At each end of an open holder for two battery cells stands an upright wall that carries the contacts. One design should serve both ends, which makes 4,000 a year. Datum: the middle of the wall at the floor's top face. The cells' axes are 10.5 mm to either side and 9.7 mm up, and each cell is 18.6 mm across. One end carries brass studs with 1.8 mm shanks, the other coil springs of 7 mm diameter, and both kinds are soldered on. Each presses with 7 N. The floor is a 1.6 mm circuit board with slots of 9 by 2 mm, centred 10.5 mm to either side, and 10 mm of free height beneath. Up to 3.5 A passes, and at one end two wires of 1.5 mm outer diameter leave from the wall's outer face. Pupils lift the cells out from above.

Contacts that are soldered and carry 3.5 A suggest a circuit board, so the wall is 1.6 mm FR4. It is 41 mm wide and 16.5 mm high. The cells' tops are at 19 mm, so they stand above the wall and fingers can get hold of them.

Two tabs, 6 mm wide and 4 mm long, go through the floor and stand out 2.4 mm below, enough to solder on both sides. Two contacts push with 14 N at 9.7 mm height. The tabs see 14 × 9.7 / (12 × 1.6² / 6) = 27 MPa, which is low for FR4.

A 2.0 mm hole on each cell's axis centres the stud's shank. Two 1.0 mm holes near one edge, one above the other, take the stripped wires. At the end without wires they stay empty, which costs less than a second kind of wall. All corners have a 0.5 mm radius.

The part in CadQuery (millimetres):

```python
"""Contact wall, drawn lying flat: y is up from the floor's top face, and z runs from the wall's outer face towards the cells."""

import cadquery as cq

PIN_HOLE = 1.0
PCB = 1.6
CELL_D = 18.6
CELL_PITCH = 21
WALL_L = 41
WALL_H = 16.5
TAB_W = 6
TAB_H = 4
WALL_WIRE_X, WALL_WIRE_Y = -18, (13.5, 10)
STUD_HOLE = 2
CLIP_T = 0.4
CELL_Z = CLIP_T + CELL_D / 2  # above the cell board
SIDES = (-1, 1)
CELL_YS = [s * CELL_PITCH / 2 for s in SIDES]

wall = (
    cq.Workplane("XY")
    .box(WALL_L, WALL_H, PCB, centered=(True, False, False))
    .pushPoints([(x, -TAB_H / 2) for x in CELL_YS])  # tabs
    .rect(TAB_W, TAB_H)
    .extrude(PCB)
    .edges("|Z")
    .fillet(0.5)
    .faces(">Z")
    .workplane(origin=(0, 0, 0))
    .pushPoints([(WALL_WIRE_X, y) for y in WALL_WIRE_Y])
    .hole(PIN_HOLE)
    .pushPoints([(x, CELL_Z) for x in CELL_YS])
    .hole(STUD_HOLE)
)

result = wall
```
